Behind the front damper tower of a small robot car, a light cover needs a level rest.

The tower's back face is flat and leans back 20° from the vertical. It has four 2.4 mm holes: two at 14.5 mm either side of the middle and two at 19 mm, 5.5 mm further up the face. Screws can come through from the front.

Take the lower holes' centres on that face as datum. The cover rests 3.8 mm below them, and its bearing area is centred 9.4 mm behind them. A flat cable, 11.5 mm wide and 1 mm thick, comes level from behind, 8.8 mm below the datum. It then turns up about 2 mm behind the datum and must pass freely.

The cover weighs at most 150 g, so half of it, 0.75 N, rests here. Indoor use, 100 a year.

The cable decides the shape. It needs a way under the rest and then up in front of it, so I make a bridge: a level pad on two cheeks, with nothing in between.

The pad is 18 × 9 × 3 mm. Its underside is 1.5 mm above the cable, and its front edge stays 2 mm behind the rising part; only at the cable's bend is the gap under 1 mm. The cheeks are 16 mm apart inside, for a cable of 11.5 mm.

Beside the pad the cheeks are flush with it. If they sloped down from the lugs to its level 2 mm short of its back edge, they would stand 4.4 mm above it at its front edge, and a cover wider than 16 mm would land on these slopes and not on the pad. Flush cheeks free its full 18 mm, and each is still 5 mm wide and 3 mm high there.

From 0.5 mm ahead of the pad the cheeks rise to 5 mm above it, to hold the lugs. A cover wider than 16 mm must therefore end at the pad's front edge; the cable rises just ahead of it anyway.

Each cheek runs into a lug 6 mm thick that lies flat on the leaning tower and covers two of the holes. Tapping screws from the front bite into 1.7 mm pilots that run through the full 6 mm. Two screws on each side stop the lugs turning.

The lugs also stand above the pad, 23 mm apart at their nearest, and lean back up to 3.6 mm past the line of its front edge. Even with the cheeks flush, a cover wider than 23 mm would land on them. Cutting the lugs back would leave the upper screws too little to bite into, so such a cover must be notched round the lugs.

The load is tiny; handling sets the thicknesses. Level pad and leaning lugs in one piece would need an awkward mould, so at 100 a year I sinter it in PA12.

The model, in CadQuery:

```python
"""Body mount. A bridge behind the front tower; the flat cable passes under its pad.

The origin is the middle of the front axle, 24.1 mm ahead of the brief's datum and 25.3 mm below it.
Y points back and Z up, both tilted with the tower by KICK; in this frame the datum is at Y 14, Z 32.
"""

import math
import cadquery as cq

KICK = 20  # the front suspension leans back by this angle
SIDES = (1, -1)  # left, right
SMALL_PILOT = 1.7
F_TOWER_Y = (9, 14)
MOUNT_SCREWS, MOUNT_LUG = ((14.5, 32), (19, 37.5)), 6
MOUNT_PAD = (9, (29, 38), (18.5, 21.5))  # half width, Y and Z; level, from the axle
BUMPER_HALF = 45

MOUNT_HOLES = [(s * x, z) for s in SIDES for x, z in MOUNT_SCREWS]

half, ys, zs = MOUNT_PAD
back = F_TOWER_Y[1]

mount = (
    cq.Workplane("XY", origin=(0, ys[0], zs[0]))
    .box(2 * half, ys[1] - ys[0], zs[1] - zs[0], centered=(True, False, False))
    .edges("|Z")
    .fillet(1)
)
for s in SIDES:  # a cheek, high at the lug and flush beside the pad
    cheek = (
        cq.Workplane("YZ", origin=(s * (half - 1), 0, 0))
        .polyline([
            (20, zs[0] + 1),
            (23, 26.5),
            (28, 26.5),
            (ys[0] - 0.5, zs[1]),
            (ys[1] - 2, zs[1]),
            (ys[1] - 2, zs[0]),
            (ys[0] - 2, zs[0]),
        ])
        .close()
        .extrude(s * 5)
    )
    mount = mount.union(cheek)
mount = mount.rotate((0, 0, 0), (1, 0, 0), KICK)

(x1, z1), (x2, z2) = MOUNT_SCREWS
for s in SIDES:  # its lug, around both screws
    lug = (
        cq.Workplane("XZ", origin=(s * (x1 + x2) / 2, back, (z1 + z2) / 2))
        .slot2D(math.dist(*MOUNT_SCREWS) + 6, 6, s * math.degrees(math.atan2(z2 - z1, x2 - x1)))
        .extrude(-MOUNT_LUG)
    )
    mount = mount.union(lug)

mount = mount.cut(cq.Workplane("XY").box(2 * BUMPER_HALF, back, 50, centered=(True, False, False)))
mount = mount.cut(
    cq.Workplane("XZ", origin=(0, back, 0))
    .pushPoints(MOUNT_HOLES)
    .circle(SMALL_PILOT / 2)
    .extrude(-MOUNT_LUG)
)

result = mount
```
